The carriage of a welding robot runs along a boom on two profile rails. The lower rail needs a true seat on the boom's side, which is 10 mm plate and up to 3 mm out of flat after welding.

- Datum: the middle of the rail's length and height, on the boom plate.
- Rail: 34 mm wide and 2,400 mm long, held by 30 M8 screws at 80 mm pitch. They reach 8 mm below its back.
- The boom is closed, so nothing can be tightened from inside.
- The seat may stand up to 15 mm off the plate, in one plane with the upper rail's.
- Load: the carriage presses this rail inward with up to 12 kN, on two blocks, each 112 mm long, with their centres 204 mm apart.
- One per station, 40 stations a year.

The boom plate itself is too thin to be milled flat and threaded, so the rail gets a strip of its own. It is cut from 15 mm S355 plate and welded on. Then 4 mm is milled off together with the upper seat, which takes out the 3 mm of distortion and leaves 11 mm.

Eleven millimetres also suits the screws: their 8 mm of thread ends inside the strip, and the boom plate behind stays undrilled and closed. Thirty M8 holes follow the rail's 80 mm pitch, the last ones 40 mm from each end.

The strip is 60 mm wide, 13 mm more than the rail on each side, which keeps the welds clear of the rail. It runs the rail's full 2,400 mm, so no part of the rail bridges a gap. Under the blocks the pressure is only 12,000 / (2 × 112 × 34) = 1.6 MPa.

The part in CadQuery (millimetres):

```python
"""Lower pad."""

import cadquery as cq

RAIL_LENGTH, RAIL_HOLES, RAIL_PITCH = 2400, 30, 80
LAND = 4
PAD_T = 15 - LAND

part = (
    cq.Workplane("YZ", origin=(-PAD_T, 0, 0))
    .box(RAIL_LENGTH, 60, PAD_T, centered=(True, True, False))
    .faces(">X")
    .workplane(origin=(0, 0, 0))
    .rarray(RAIL_PITCH, 1, RAIL_HOLES, 1)
    .hole(8)
)

result = part
```
